Each of the two upright legs of an electric unicycle carries half the seat's load, 711 N down and 50 N m fore and aft, takes up to 114 N m sideways at its foot when the rider stands on one side, and houses eight battery cells, 65 mm long fore and aft, in holders 29.4 mm wide and 222 mm high. From the centre of its foot, where an axle block's 14 mm spigot enters, the top is at 307 mm and takes a lid with M4 screws 38.5 mm fore and aft and 14.5 mm inboard; a bridge 86 mm long meets its inner side from 227 mm up, with 2.5 mm locating pins at 233 mm, 18 mm fore and aft, and a floor at 239 mm, above which wires pass and from which water must drain. It stands in road spray; 2,000 are made a year.

A battery box that is also a strut has the same section all the way up, so it is a 6061 extrusion, 86 x 38 mm outside. The 2.2 mm walls leave 81.6 x 33.6 mm for the cells, their pads and the wires. Fifty newton metres over a section modulus of about 11,800 mm³ is only 4 MPa, and 114 N m sideways over about 6,400 mm³ at the outboard face is 18 MPa, so strength doesn't set the wall.

The lid's screws need metal in the corners. The extrusion carries an open port in both inboard corners, with a 3.3 mm core that is tapped M4 for 12 mm at the top and needs no drilling.

A window 62 mm wide is milled in the inner wall from 239 mm up to the top. It begins level with the bridge's floor, so water can't stand there. Two 2.6 mm holes take the locating pins. The outboard corners are rounded to 12 mm, while the inboard ones keep 2 mm, so that the face stays flat for the weld.

CAD program (build123d, mm):

```python
"""Leg, from its foot up; +y is inboard. The crown is the bridge between the legs."""

from build123d import *

HIGH = (Align.CENTER, Align.CENTER, Align.MAX)
SIDES = (-1, 1)  # aft, fore
PITCH = {3: 0.5, 4: 0.7, 5: 0.8, 6: 1, 8: 1.25}  # ISO 261 coarse
TYRE_R = 227
AXLE_Z = TYRE_R
LEG_L, LEG_OUTER_R = 86, 12
LEG_T = 38
LEG_WALL = 2.2
LEG_INNER_R = 2
LEG_FOOT_Z, LEG_TOP_Z, CROWN_FOOT_Z = AXLE_Z + 8, 542, 462
CROWN_FLOOR = 12
FLOOR_Z = CROWN_FOOT_Z + CROWN_FLOOR
PORT_INSET, PORT_BOSS_D, PORT_MOUTH, PORT_TAP_DEPTH = 4.5, 7.2, 1.6, 12  # screw ports
PORT_X, PORT_Y = LEG_L / 2 - PORT_INSET, LEG_T / 2 - PORT_INSET
LEG_WINDOW_W, LEG_WINDOW_Z, LEG_WINDOW_R = 62, FLOOR_Z, 8.5  # level with the crown's floor, so that no water can stand on it
DOWEL_D = 2.5
DOWEL_X = 18
DOWEL_PLAY = 0.1


def leg_outline(inset=0):
    with BuildSketch() as outline:
        Rectangle(LEG_L - 2 * inset, LEG_T - 2 * inset)
        fillet(outline.vertices().group_by(Axis.Y)[0], LEG_OUTER_R - inset)
        fillet(outline.vertices().group_by(Axis.Y)[-1], max(LEG_INNER_R - inset, 0.5))
    return outline.sketch


def leg_section():
    """The extrusion: a tube with an open screw port in each inner corner."""
    with BuildSketch() as section:
        add(leg_outline())
        add(leg_outline(LEG_WALL), mode=Mode.SUBTRACT)
        for side in SIDES:
            with Locations((side * PORT_X, PORT_Y)):
                Circle(PORT_BOSS_D / 2)
                Circle((4 - PITCH[4]) / 2, mode=Mode.SUBTRACT)
                Rectangle(PORT_BOSS_D, PORT_MOUTH, rotation=side * 45 - 90 - side * 90, align=(Align.MIN, Align.CENTER), mode=Mode.SUBTRACT)
    return section.sketch


LEG_H, DOWEL_Z = LEG_TOP_Z - LEG_FOOT_Z, CROWN_FOOT_Z + CROWN_FLOOR / 2

with BuildPart() as leg:
    extrude(leg_section(), amount=LEG_H)
    with BuildSketch(Plane.XZ.offset(-LEG_T / 2)):  # opens into the crown
        with Locations((0, LEG_H)):
            RectangleRounded(LEG_WINDOW_W, 2 * (LEG_TOP_Z - LEG_WINDOW_Z), LEG_WINDOW_R)
        with Locations(*[(side * DOWEL_X, DOWEL_Z - LEG_FOOT_Z) for side in SIDES]):
            Circle((DOWEL_D + DOWEL_PLAY) / 2)
    extrude(amount=LEG_WALL + 1, mode=Mode.SUBTRACT)
    with Locations(*[(side * PORT_X, PORT_Y, LEG_H) for side in SIDES]):
        Cylinder(2, PORT_TAP_DEPTH, align=HIGH, mode=Mode.SUBTRACT)

result = leg.part
```
